A split tube furnace closes two insulating half-chambers round its process tube. This part is the heated middle of one half. The same part must serve base and lid, turned over.

- Cavity: 80 mm across, 250 mm long, 1100 °C steady and 1200 °C at peak. The heater wire reaches about 1300 °C (estimate).
- Four coils, 12.4 mm outside and 220 mm long, hang on rods held beyond the block's ends. Their axes lie 51 mm from the tube's axis, at 30° and 57° each side of plumb. They need 0.8 mm of air all round, must radiate into the cavity without dropping into it, and go in from the end.
- A 10 mm thermocouple stem enters plumb at mid-length.
- The tray is 192 mm wide inside; a backing board lies 80 mm below the parting.
- Cover strips bear 91.5 to 96 mm beside the axis, 4.5 mm below the parting.
- No straight gap along the sides of the parting.
- 600 a year.

With wire at 1300 °C, I choose prefired alumina fibre board of the 1500 °C class. Drilling and milling it needs no mould for 600 a year. It leaves 40 mm of fibre under the cavity and about 29 mm under the inner coils' channels.

Each coil lies in a 14 mm channel drilled right through: 12.4 mm plus 0.8 mm all round. A slot 220 mm long opens the channel to the cavity. It is 8 mm wide, narrower than the coil, so the coil can't drop out.

The outer slots lean at 45° instead of pointing at the axis at 57°. The cutter's axis then passes the tongue on the far side at 33 mm instead of 15, which leaves room for the tool holder.

That tongue is 25 mm wide and 8 mm high. The other side has a recess with 0.5 mm of play. Turned over, each block's tongue meets the other's recess and breaks the line of sight through the parting. The face is 180 mm wide, which leaves a 6 mm shoulder under each cover strip.

CAD program (build123d, mm):

```python
"""Heater block."""

from build123d import *

SHEET, THIN = 1.5, 1
BLOCK_L = 250
FACE_W = 180
BLOCK_W = 192
BLOCK_H = 80
CAVITY_R = 40
TONGUE_W, TONGUE_H, TONGUE_RAMP, TONGUE_DRAFT, TONGUE_PLAY = 25, 8, 11, 2, 0.5
ROW_ANGLES = (-57, -30, 30, 57)
ROW_R, CHANNEL_D = 51, 14
SLOT_L, SLOT_W, SLOT_R = 220, 8, 2
SLOT_ANGLES = (-45, -30, 30, 45)  # the outer slots lean so that a cutter passes the tongue
STRIP_Z = 3.5
SHOULDER_Z = STRIP_Z + THIN
PROBE_D = 10
ROWS = [Rot(angle, 0, 0) * Pos(0, 0, -ROW_R) for angle in ROW_ANGLES]
SLOTS = [row * Rot(slot - angle, 0, 0) for row, angle, slot in zip(ROWS, ROW_ANGLES, SLOT_ANGLES)]


def outline(plane, *points):
    with BuildSketch(plane) as sketch:
        Polygon(*points, align=None)
    return sketch.sketch


def block(xs, ys, zs, mode=Mode.ADD):
    with Locations([tuple(sum(span) / 2 for span in (xs, ys, zs))]):
        Box(*(abs(b - a) for a, b in (xs, ys, zs)), mode=mode)


def about(size):
    return -size / 2, size / 2


def holes(places, d, reach=2 * SHEET):
    """Holes along each place's z, as far as reach to both sides."""
    with Locations(*places):
        Cylinder(d / 2, 2 * reach, mode=Mode.SUBTRACT)


def fibre_section(plane):
    """Across the hot zone, with a shoulder under each vent strip."""
    with BuildSketch(plane) as sketch:
        with Locations((0, -BLOCK_H)):
            Rectangle(FACE_W, BLOCK_H, align=(Align.CENTER, Align.MIN))
            Rectangle(BLOCK_W, BLOCK_H - SHOULDER_Z, align=(Align.CENTER, Align.MIN))
    return sketch.sketch


edge = CAVITY_R + TONGUE_W
with BuildPart() as part:
    extrude(outline(Plane.YZ, (0, 0), (edge, 0), (edge - TONGUE_DRAFT, TONGUE_H), (0, TONGUE_H)), BLOCK_L / 2, both=True)
    extrude(outline(Plane.XZ, (-BLOCK_L / 2, 0), (BLOCK_L / 2, 0), (BLOCK_L / 2 - TONGUE_RAMP, TONGUE_H), (TONGUE_RAMP - BLOCK_L / 2, TONGUE_H)), BLOCK_W, both=True, mode=Mode.INTERSECT)
    extrude(fibre_section(Plane.YZ), BLOCK_L / 2, both=True)
    block(about(BLOCK_L), (-edge - TONGUE_PLAY, 0), (-TONGUE_H - TONGUE_PLAY, 0), Mode.SUBTRACT)
    block(about(BLOCK_L), (0, CAVITY_R), (0, TONGUE_H), Mode.SUBTRACT)
    holes([Rot(0, 90, 0)], 2 * CAVITY_R, BLOCK_L)
    holes([row * Rot(0, 90, 0) for row in ROWS], CHANNEL_D, BLOCK_L)
    with BuildSketch(*[Plane(slot) for slot in SLOTS]):
        RectangleRounded(SLOT_L, SLOT_W, SLOT_R)
    extrude(amount=CHANNEL_D, mode=Mode.SUBTRACT)
    holes([Pos()], PROBE_D, BLOCK_H)

result = part.part
```
